The lowest pair of handlebars on a bale-gripping tool can't meet the mast, because the mast's thick foot and an air cylinder are in the way. Design the carrier that brings them past.

Datum: mast axis, and the top of the gripper head. The mast is 30 mm in diameter; its foot is 54 mm across and 108 mm high. The cylinder is 95.5 mm wide and 104 mm high, and starts 28 mm behind the axis. The handlebars are 25 mm tubes running left and right, 64 mm above the head and 14 mm behind the axis. Their grips end 290 mm from the mast.

Each hand may push up or down with 150 N. Hoses of 8 and 12 mm come down on both sides in front of the bars and need something to be tied to. The tool works over unpainted goods, so it must stay clean without a coating. Quantity: 30 a year.

An upside-down U, threaded on the mast above the obstacles, leaves both of them free. I bend it from 304 flat bar, 55 x 8 mm, which needs no paint and welds to the mast and bars.

It is 136 mm wide outside and 120 mm inside, so each leg passes the cylinder with 12 mm to spare. The legs are 145 mm high, and end about 10 mm below the bars for the weld. Bends have a 12 mm inside radius.

A push of 150 N at the grip's end gives 150 x 275 = 41 N m beside the mast, or 70 MPa in this section, a third of the proof stress.

The bar isn't centred on the mast: it reaches 32 mm back and 23 mm forward. This surrounds the handlebars at the rear, and leaves a strip in front of them where the hoses are tied. The mast's hole is bored to 30.2 mm.

The part in CadQuery (millimetres):

```python
"""Yoke. The inverted U that carries the low handlebars past the mast's foot.

The mast's axis is z, and +y is the rear. z = 0 is the top of the U, 187 mm above the top of the gripper head.
"""

import cadquery as cq

SLIP = 0.2  # a round piece in the hole that it is slipped into, to be welded or clamped
MAST_D = 30
YOKE_W = 136
YOKE_H = 145
YOKE_T = 8
YOKE_BEND = 12
YOKE_YS = (-23, 32)

depth = YOKE_YS[1] - YOKE_YS[0]
foot = cq.Workplane("XY", origin=(0, YOKE_YS[0], -YOKE_H))

inside = (
    foot.box(YOKE_W - 2 * YOKE_T, depth, YOKE_H - YOKE_T, centered=(True, False, False))
    .edges("|Y and >Z")
    .fillet(YOKE_BEND)
)

yoke = (
    foot.box(YOKE_W, depth, YOKE_H, centered=(True, False, False))
    .edges("|Y and >Z")
    .fillet(YOKE_BEND + YOKE_T)
    .cut(inside)
    .faces(">Z")
    .workplane(origin=(0, 0, 0))
    .hole(MAST_D + SLIP)
)

result = yoke
```
